- Job: keep a toothed belt from running off the open side of a pulley in a robot's forearm. The other side is already guarded.
- The pulley is aluminium, 46.6 mm over its tooth tips. Beyond the teeth it has a plain spigot, 40 mm across and 2.5 mm long, which carries this part.
- The belt is 9 mm wide on an 11 mm face; its back runs at 50 mm diameter. The span is 390 mm, so the belt wanders.
- Side thrust is up to 10 N, at 3,500 rpm.
- The chamber round it is 73 mm across. Nothing may stand beyond the spigot's end.
- It is fitted once and never removed. 1,000 are needed a year.

This is a plain ring, turned from 6061-T6 tube, parted off, tumbled and anodised. It is the same metal as the pulley, so the fit doesn't change with heat.

It is 2 mm thick on a 2.5 mm spigot, so it stays below the end. The bore is 39.94 mm, a 0.06 mm press, backed by retaining compound. The press stretches the ring by at most 0.06 ÷ 40, or about 104 MPa, well inside the alloy's yield.

The outside is 50 mm, level with the belt's back and 1.7 mm above the tooth tips. The face toward the belt falls away by 0.5 mm over the outer 1.5 mm, so a wandering belt meets a slope and not a sharp edge.

A 0.5 mm chamfer in the bore, on that same face, starts the ring on the spigot and clears the corner at its root.

The part in build123d (millimetres):

```python
"""J5 input pulley flange."""

import math
from typing import NamedTuple
from build123d import *

LEAD_IN = 0.5
BELT_PITCH = 5
J5_LARGE = 30
PITCHES = {3: 0.5, 4: 0.7, 5: 0.8, 6: 1, 8: 1.25, 10: 1.5, 12: 1.75, 16: 2}
KEYS = {3: (1.2, 1.4), 5: (2, 2.3), 6: (2.5, 2.8)}  # DIN 6885, by width: height above the shaft, depth in the hub


def along(way):
    """The unit vector of "+X", "-Y" and so on."""
    return Vector(*(float(way[-1] == a) for a in "XYZ")) * (-1 if way[0] == "-" else 1)


def point(way, level, spot=(0, 0)):
    """A spot on a plane square to an axis: (y, z) across X, (x, z) across Y, (x, y) across Z."""
    u, v = spot
    return Vector({"X": (level, u, v), "Y": (u, level, v), "Z": (u, v, level)}[way[-1]])


def polar(radius, angle, centre=(0, 0)):
    return centre[0] + radius * math.cos(math.radians(angle)), centre[1] + radius * math.sin(math.radians(angle))


def rim(way, level, circles, grow=0.0):
    """The outline that runs anticlockwise round circles (u, v, radius) on their tangents, grown all round."""
    if len(circles) == 1:
        return Wire.make_circle(circles[0][2] + grow, Plane(point(way, level, circles[0][:2]), z_dir=along(way[-1])))
    pairs = list(zip(circles, circles[1:] + circles[:1]))
    normals = [math.degrees(math.atan2(b[1] - a[1], b[0] - a[0]) - math.acos((a[2] - b[2]) / math.dist(a[:2], b[:2]))) for a, b in pairs]
    edges = []
    for k, (a, b) in enumerate(pairs):
        start, end = normals[k - 1], normals[k]
        sweep = (end - start) % 360 if a[2] > 0 else -((start - end) % 360)
        arc = [point(way, level, polar(a[2] + grow, t, a)) for t in (start, start + sweep / 2, end)]
        edges += [Edge.make_three_point_arc(*arc), Edge.make_line(arc[2], point(way, level, polar(b[2] + grow, end, b)))]
    return Wire(edges)


def prism(way, circles, start, end, grow=0.0):
    return Solid.extrude(Face(rim(way, start, circles, grow)), along(way[-1]) * (end - start))


def spun(way, profile, centre=(0, 0)):
    """A profile of (radius, level) or (radius, level, corner radius), revolved about an axis through centre."""
    spots = [point(way, p[1], (centre[0], centre[1] - p[0])) for p in profile]
    section = Face(Wire.make_polygon(spots))
    for p, spot in zip(profile, spots):
        if len(p) > 2:
            section = section.fillet_2d(p[2], [section.vertices().sort_by_distance(spot)[0]])
    return Solid.revolve(section, 360, Axis(point(way, 0, centre), along(way[-1])))


def broken(*profile, edge=LEAD_IN):
    """A turned profile of (radius, z), anticlockwise, with a lead-in on each square outside corner."""
    out = []
    for k, here in enumerate(profile):
        a, b = (Vector(*profile[i % len(profile)]) - Vector(*here) for i in (k - 1, k + 1))
        if here[0] and b.cross(a).Z > 0 and abs(a.dot(b)) < 1e-6 and min(a.length, b.length) > 2.5 * edge:
            out += [(here[0] + v.X * edge / v.length, here[1] + v.Y * edge / v.length) for v in (a, b)]
        else:
            out.append(here)
    return out


class Pad(NamedTuple):
    """A face that is milled flat within an outline."""
    name: str
    way: str
    level: float
    outline: list
    height: float = 6

    def solids(self):
        return [prism(self.way, self.outline, self.level, sunk(self, -self.height))]


class Pocket(NamedTuple):
    name: str
    way: str
    level: float
    outline: list
    depth: float

    def solids(self):
        return [prism(self.way, self.outline, self.level, sunk(self, self.depth))]


class Bore(NamedTuple):
    """A round recess; a fit is H7 and has a lead-in."""
    name: str
    way: str
    level: float
    centre: tuple
    d: float
    depth: float
    fit: bool = False

    def solids(self):
        r = self.d / 2
        mouth = [(r + LEAD_IN, 0), (r, LEAD_IN)] if self.fit else [(r, 0)]
        return [spun(self.way, [(a, sunk(self, b)) for a, b in [(0, 0), *mouth, (r, self.depth), (0, self.depth)]], self.centre)]


class LeadIn(NamedTuple):
    """A 60 degree cone in the mouth of a bore, d across at the face."""
    name: str
    way: str
    level: float
    centre: tuple
    d: float

    @property
    def depth(self):
        return self.d / 2 / math.tan(math.radians(30))

    def solids(self):
        return [spun(self.way, [(0, self.level), (self.d / 2, self.level), (0, sunk(self, self.depth))], self.centre)]


class Holes(NamedTuple):
    """Holes that are "drilled" through, "flat" at the bottom, "reamed" or "tapped"."""
    name: str
    way: str
    level: float
    spots: list
    d: float
    depth: float
    kind: str = "drilled"
    fine: float = 0  # a fine pitch

    def solids(self):
        return [spun(self.way, [(r, sunk(self, z)) for r, z in hole_profile(self.d, self.depth, self.kind, self.fine)], spot) for spot in self.spots]


class Stud(NamedTuple):
    """A "tapped", "reamed" or plain "blind" hole in a slanted face, drilled in a jig."""
    at: Vector
    out: Vector
    d: float
    depth: float
    kind: str = "tapped"

    def place(self):
        return Plane(self.at, z_dir=self.out).location

    def solids(self):
        return [spun("Z", [(r, -z) for r, z in hole_profile(self.d, self.depth, "flat" if self.kind == "reamed" else self.kind)]).moved(self.place())]


class Groove(NamedTuple):
    """A groove that is turned round Z."""
    floor: float
    rim: float
    level: float
    width: float

    def solids(self):
        return [spun("Z", [(self.floor, self.level), (self.rim, self.level), (self.rim, self.level + self.width), (self.floor, self.level + self.width)])]


def sunk(feature, depth):
    """The level that lies depth under a feature's face."""
    return feature.level + (depth if feature.way[0] == "-" else -depth)


def pilot_hole(d, depth, kind, fine=0):
    """Diameter and depth of the drill that goes before a tap or a reamer."""
    if kind == "tapped":
        pitch = fine or PITCHES[d]
        return round(d - pitch + 0.01, 1), depth + 3 * pitch
    return (d - 0.2, depth + 1) if kind == "reamed" else (d, depth)


def hole_profile(d, depth, kind, fine=0):
    if kind in ("drilled", "flat"):
        return [(0, 0), (d / 2, 0), (d / 2, depth), (0, depth)]
    if kind == "blind":
        return [(0, 0), (d / 2, 0), (d / 2, depth), (0, depth + 0.3 * d)]
    core, deep = pilot_hole(d, depth, kind, fine)
    return [(0, 0), (d / 2, 0), (d / 2, depth), (core / 2, depth), (core / 2, deep), (0, deep + core / 2 * math.tan(math.radians(20)))]


def machine(features):
    """Cuts the features from the part that is being built: faces and recesses first, then the holes."""
    for kinds in ((Pad, Pocket, Bore, LeadIn, Groove), (Holes, Stud)):
        cutters = [solid for feature in features if isinstance(feature, kinds) for solid in feature.solids()]
        if cutters:
            add(cutters, mode=Mode.SUBTRACT, clean=False)


PULLEY_FACE = 11
PULLEY_FLANGE = 1.5
SECOND_FLANGE, SECOND_FLANGE_FLARE, SECOND_FLANGE_PRESS = 2, 1.5, 0.06


class Pulley(NamedTuple):
    """From z = 0: the hub, then the teeth. The one flange is at the hub or at the far end; a short belt's two pulleys guide it from opposite sides.
    Each pulley of a long belt has a second flange, which is pressed on its hub, or on a spigot of the hub's size behind the teeth."""
    teeth: int
    bore: float
    hub: float
    hub_length: float
    flange: float
    far_flange: bool
    screw: int
    key: int
    spigot: float = 0

    @property
    def keyway(self):
        return self.key, self.bore / 2 + KEYS[self.key][1]

    @property
    def r(self):
        return round(self.teeth * BELT_PITCH / math.tau - 0.57, 2)

    @property
    def teeth_from(self):
        return self.hub_length + (0 if self.far_flange else PULLEY_FLANGE)

    def profile(self):
        a, b, flange = self.teeth_from, self.teeth_from + PULLEY_FACE, self.flange / 2
        rim_part = [(self.r, a), (self.r, b), (flange, b), (flange, b + PULLEY_FLANGE)] if self.far_flange else [(flange, self.hub_length), (flange, a), (self.r, a), (self.r, b)]
        if self.spigot:
            rim_part += [(self.hub / 2, b), (self.hub / 2, b + self.spigot)]
        return broken((self.bore / 2 + 0.01, 0), (self.hub / 2, 0), (self.hub / 2, self.hub_length), *rim_part, (self.bore / 2 + 0.01, rim_part[-1][1]), edge=0.3)

    def second_flange(self):
        """Its upper face lies against the teeth, with a lead-in for its seat and a flare for the belt."""
        bore, outside, t = (self.hub - SECOND_FLANGE_PRESS) / 2, self.flange / 2, SECOND_FLANGE
        return [(bore, 0), (outside, 0), (outside, t - LEAD_IN), (outside - SECOND_FLANGE_FLARE, t), (bore + LEAD_IN, t), (bore, t - LEAD_IN)]

    def set_screw(self):
        """It sits in the hub or, where that is too short, in the floor of a tooth groove."""
        r, z = (self.hub / 2, self.hub_length / 2) if self.hub_length > self.screw + 2 else (self.r, self.teeth_from + PULLEY_FACE / 2)
        return Stud(Vector(r, 0, z), Vector(1, 0, 0), self.screw, r - self.bore / 2 + 2)


J5_DRIVEN = Pulley(J5_LARGE, 26, 40, 3, 50, False, 3, 5, spigot=2.5)
profile = J5_DRIVEN.second_flange()
features = ()

with BuildPart() as piece:
    with BuildSketch(Plane.XZ):
        Polygon(*profile, align=None)
    revolve(axis=Axis.Z)
    machine(features)

result = piece.part
```
